Design the lid over a servo motor's encoder. It comes off for service and must keep out water to IP67, at body temperatures from -20 to 100 °C.

It closes a machined bore, 86 mm across and 8 mm deep with a 1.5 mm lead-in, in the motor's rear face, with an 82 x 2 mm O-ring between them. Take that face as datum. Four M4 threads, 11 mm deep, lie at (±26.5, ±43.5) mm from the bore's axis. Stay inside the motor's outline, a cross of two bands 97.6 by 63.6 mm with its inner corners filled out to a 98 mm circle, and clear its screwdriver grooves beyond x = ±38.9, y = ±21.6, whose inner corners are rounded to 6.1 mm. The encoder's plug and cable end 0.6 mm short of the datum and need some air behind them.

The lid may reach 30 mm beyond the datum, screw heads included. One metre of water presses on it with about 60 N. The yearly need is 6,000.

The load is small, so sealing and a low piece price decide. A380 die casting gives the cross-shaped outline, the dish and the screw steps in one shot. Only the seat and spigot are turned, and four holes drilled.

The lid is 7 mm thick. Inside, a dish 4 mm deep gives the cable air and leaves a 3 mm floor.

The spigot is 85.98 mm across and 7 mm long. Its groove is 2.7 mm wide and leaves 1.55 mm for the 2 mm cord, a squeeze of 22 %. The seal is radial, so it doesn't depend on how hard the screws are tightened.

The corners step down to 4 mm at the screws. An M4 x 12 screw then has 8 mm in the thread, and its head stands only 1 mm beyond the lid, 8 mm from the datum.

The model, in CadQuery:

```python
"""Rear cover. z = 0 is its seating face, on the datum; +z points into the motor, so the spigot lies above 0 and the lid below.

The rear shield is the motor's casting that it closes, SHIELD_L long and drafted from FRAME down to the lid's outline.
"""

import math
import cadquery as cq

FRAME = 100                     # over the flats
BAND = 66                       # width of the four flats
RELIEF_R = 50.2                 # the motor's relieved corners, before the draft
EDGE_R = 1.5
SHIELD_L = 67.5
COVER_T = 7
STOCK, SHIELD_STOCK = 0.5, 1.2  # on machined faces: pressure die castings, and the gravity-cast rear shield
DRAFT, CORE_DRAFT = 1, 3
LEAD = 0.5                      # lead-in chamfers
M4_CLEAR = 4.5
SPIGOT_L, SPIGOT_PLAY = 7, 0.02         # the play is on the diameter
REAR_SEAT_D = 86
GLAND_AT = 2
GLAND_W = 2.7
GLAND_DEEP = 1.55
POCKET_W = 8.4
LUG_T = 5.5
GROOVE_X, GROOVE_Y, GROOVE_R = 40, 22.7, 5
COVER_TIE_X, COVER_TIE_Y = 26.5, 43.5           # the cover's screws follow the shield's draft inward
COVER_TIES = [(i * COVER_TIE_X, j * COVER_TIE_Y) for i in (1, -1) for j in (1, -1)]
COVER_LUG_T, COVER_WALL = 4, 3
COVER_INSET = (SHIELD_L + SHIELD_STOCK) * math.tan(math.radians(DRAFT))


def slope(length, angle):
    return length * math.tan(math.radians(angle))


def turned(*points, blend=0, at=()):
    """Half a section through z, from (radius, z) points, revolved; the corners numbered in "at" are rounded."""
    half = cq.Sketch().polygon([*points, points[0]])
    for k in at:
        half = half.reset().vertices(cq.selectors.NearestToPointSelector((*points[k], 0))).fillet(blend)
    return cq.Workplane("XZ").placeSketch(half.reset()).revolve(360, (0, 0, 0), (0, 1, 0))


def body_outline(inset=0):
    """Four flats with relieved corners: the section of housing, rear shield and cover."""
    return (
        cq.Sketch()
        .circle(RELIEF_R - inset)
        .rect(FRAME - 2 * inset, FRAME - 2 * inset, mode="i")
        .rect(FRAME - 2 * inset, BAND - 2 * inset)
        .rect(BAND - 2 * inset, FRAME - 2 * inset)
        .clean()
        .reset()
        .vertices()
        .fillet(EDGE_R)
        .reset()
    )


def corner_cuts(x, y, r, z):
    """Four corners beyond x and y, rounded toward the axis."""
    cuts = (
        cq.Sketch()
        .rarray(2 * x + 24, 2 * y + 24, 2, 2)
        .rect(24, 24)
        .reset()
        .vertices()
        .fillet(r)
        .reset()
    )
    return cq.Workplane("XY", origin=(0, 0, z)).placeSketch(cuts)


def spigot_line(seat, z, way):
    """A spigot with its O-ring groove, from the shoulder at z to its end."""
    r = (seat - SPIGOT_PLAY) / 2
    steps = [(r, 0), (r, GLAND_AT), (seat / 2 - GLAND_DEEP, GLAND_AT), (seat / 2 - GLAND_DEEP, GLAND_AT + GLAND_W), (r, GLAND_AT + GLAND_W),
             (r, SPIGOT_L - LEAD), (r - LEAD, SPIGOT_L)]
    return [(radius, z + way * along) for radius, along in steps]


def spigot_cut(seat, z, way):
    """What the lathe takes off the seating face and spigot."""
    beyond = z + way * (SPIGOT_L + 2)
    return turned((FRAME, z), *spigot_line(seat, z, way), (seat / 2 - 6, z + way * SPIGOT_L), (seat / 2 - 6, beyond), (FRAME, beyond))


def cast_spigot(seat, z, way, stock=STOCK):
    """A spigot as cast, blended into the face outside it."""
    root, tip, below = z + way * stock, z + way * (SPIGOT_L + stock), z + way * (stock - 0.2)
    lean, blend = slope(SPIGOT_L, CORE_DRAFT + 1), 1.3 * stock
    outer, inner = seat / 2 + stock + lean / 2, seat / 2 - 4 - lean
    points = [(outer + blend, below), (outer + blend, root), (outer, root), (seat / 2 + stock, tip), (seat / 2 - 4, tip), (inner, root)]
    return turned(*points, (inner, below), blend=blend, at=[2])


def cover_dish():
    r, floor = REAR_SEAT_D / 2 - 4 - slope(SPIGOT_L, CORE_DRAFT + 1), COVER_WALL - COVER_T
    return turned((0, STOCK), (r, STOCK), (r - slope(STOCK - floor, CORE_DRAFT + 1), floor), (0, floor), blend=1.5, at=[2])


def rear_cover_casting():
    casting = (
        cq.Workplane("XY", origin=(0, 0, STOCK))
        .placeSketch(body_outline(COVER_INSET))
        .extrude(-COVER_T - STOCK, taper=2)
    )
    groove = COVER_INSET - slope(LUG_T, DRAFT)
    grooves = corner_cuts(GROOVE_X - groove, GROOVE_Y - groove, GROOVE_R + groove, STOCK).extrude(-COVER_T - 1, taper=-2)
    # The corners step down for the screw heads
    pockets = corner_cuts(COVER_TIE_X - POCKET_W / 2, COVER_TIE_Y - POCKET_W / 2, POCKET_W / 2, -COVER_LUG_T).extrude(-COVER_T, taper=-CORE_DRAFT - 2)
    return (
        casting
        .cut(grooves)
        .cut(pockets)
        .union(cast_spigot(REAR_SEAT_D, 0, 1))
        .cut(cover_dish())
    )


cover = (
    rear_cover_casting()
    .cut(spigot_cut(REAR_SEAT_D, 0, 1))
    .pushPoints(COVER_TIES)
    .hole(M4_CLEAR)
)

result = cover
```
